In a 690 V switchboard, this conductor joins the transformer's neutral to the station's earth at the far end of the cabinets.

- Datum: the neutral link's centre line, x along the cabinets.
- The neutral link, an upright bar 40 wide, laps on the front face at x 0 with one M12 bolt.
- The main earth lead's lug goes on the rear face at x 1,371, with an M12 bolt and nut.
- The control gear's earth lug, M8, goes on the rear face at x 1,311.
- Three insulating supports, each 10 thick, stand at x −74, 656 and 1,436. Their windows will be cut to suit, and the conductor is slid in from one end.
- It carries no current in normal service. A fault to earth sends 17.6 kA along it until a breaker trips.
- Quantity: 300 a year.

Only a fault loads this bar, so its section follows from short heating. I take 40 × 8 mm copper. At an M12 clearance hole, (40 − 13.5) × 8 = 212 mm² remain, and 17,600 / 212 = 83 A/mm². Copper bears about 143 A/mm² for a second. The 40 mm width also matches the neutral link, so the lap is full.

The bar is straight and of one section from end to end, because it has to slide through three windows. At 1,540 mm long it reaches 10 mm past the outer faces of the end supports.

Two 13.5 mm holes take the M12 bolts. The small lug's hole is tapped M8 through the full 8 mm, so its bolt needs no nut.

Stock bar, sawn, drilled and tapped, gives all this without a bend. The copper stays bare, as does the link that laps on it.

CAD program (CadQuery, mm):

```python
"""Earth bar. x = 0 is the bar's middle, so the neutral link's centre line lies at x = -681; the front face is on y = 0."""

import cadquery as cq


def row(count, pitch, middle=0):
    return [middle + (k - (count - 1) / 2) * pitch for k in range(count)]


CLEAR = {4: 4.5, 5: 5.5, 6: 6.6, 8: 9, 10: 11, 12: 13.5, 14: 15.5, 16: 17.5}
DOOR_X = 210
LEAF_W = 650
TANK_X = (-660, -46)
FLAG_AT = 100
FLAG_L = 145
BOARD_X = DOOR_X + LEAF_W
BUSBAR_L = 1540
EARTH_BAR = (40, 8)
NEUTRAL_X = TANK_X[1] + FLAG_AT + FLAG_L - 20
EARTH_POINTS = row(2, 60, 1520)


result = (
    cq.Workplane("XZ")
    .rect(BUSBAR_L, EARTH_BAR[0])
    .pushPoints([(x - BOARD_X, 0) for x in (NEUTRAL_X, EARTH_POINTS[1])])
    .circle(CLEAR[12] / 2)
    .pushPoints([(EARTH_POINTS[0] - BOARD_X, 0)])
    .circle(8 / 2)
    .extrude(-EARTH_BAR[1])
)
```
